- One of four links that push up the load platform of a warehouse robot, each from a swinging lever to a lug.
- Pins: 20 mm diameter, parallel, 102.05 mm apart.
- Each pin turns in a bought flanged bush: 23 mm outside, 15 mm long under a flange 1.5 mm thick and 30 mm across.
- Between the lever's or lug's face and the pin's retaining ring there is 17.7 mm.
- Load: up to 8 kN in compression with the payload off centre and braking, and about 3 kN in tension at the far corner.
- Motion: about 55 degrees at the lever, a few degrees at the lug, at each lift.
- Dry, dusty hall, no lubrication. 2,400 a year.

The bushes settle the thickness. A 15 mm plate supports their whole length, and with the 1.5 mm flange it leaves 0.6 mm of play at each side of the 17.7 mm gap. Pressure on the bush is 8,000/(20 × 16.5) = 24 MPa.

Strength is no issue. The body is 38 mm wide, so compression is 8,000/(38 × 15) = 14 MPa. Beside a bore 7.5 mm is left on each side, and the tension there is 3,000/(15 × 15) = 13 MPa.

I laser-cut the link from S355 with two equal round ends and straight flanks, and bore both seats to 23 mm, since a laser's edge is too rough for a pressed bush. A 0.5 mm lead-in on the flange side starts the bushes. Zinc plating protects it.

The model, in CadQuery:

```python
"""Lift link."""

import math
import cadquery as cq

LEAD = 0.5


def cos(a):
    return math.cos(math.radians(a))


BUSH = {20: (23, 16.5, 30, 1.5), 25: (28, 21.5, 35, 1.5), 30: (34, 26, 42, 2)}  # seat, length, flange, wall
STROKE = 60
LEVER_L = 65
LEVER_A = math.degrees(math.asin(STROKE / 2 / LEVER_L))
SHAFT_Z = 92
PIN_D = 20
LINK_T = 15
LINK_W = 38
FRAME_Z = 246
LUG_Y = 165
LUG_DROP = 22
SHAFT_YS = (61 - LUG_Y, 61 + LUG_Y)
ARM_PINS = [(y - LEVER_L * cos(LEVER_A), SHAFT_Z + STROKE / 2) for y in SHAFT_YS]  # y, z
LUG_PINS = [(y, FRAME_Z - LUG_DROP) for y in (-LUG_Y, LUG_Y)]
LINK_L = math.dist(LUG_PINS[0], ARM_PINS[0])

link = (
    cq.Workplane("XY")
    .center(LINK_L / 2, 0)
    .slot2D(LINK_L + LINK_W, LINK_W)
    .extrude(LINK_T)
    .faces(">Z")
    .workplane(origin=(0, 0, LINK_T))
    .pushPoints([(0, 0), (LINK_L, 0)])
    .hole(BUSH[PIN_D][0])
    .faces("<Z")
    .edges("%CIRCLE")
    .edges(cq.selectors.RadiusNthSelector(0))
    .chamfer(LEAD)
)

result = link
```
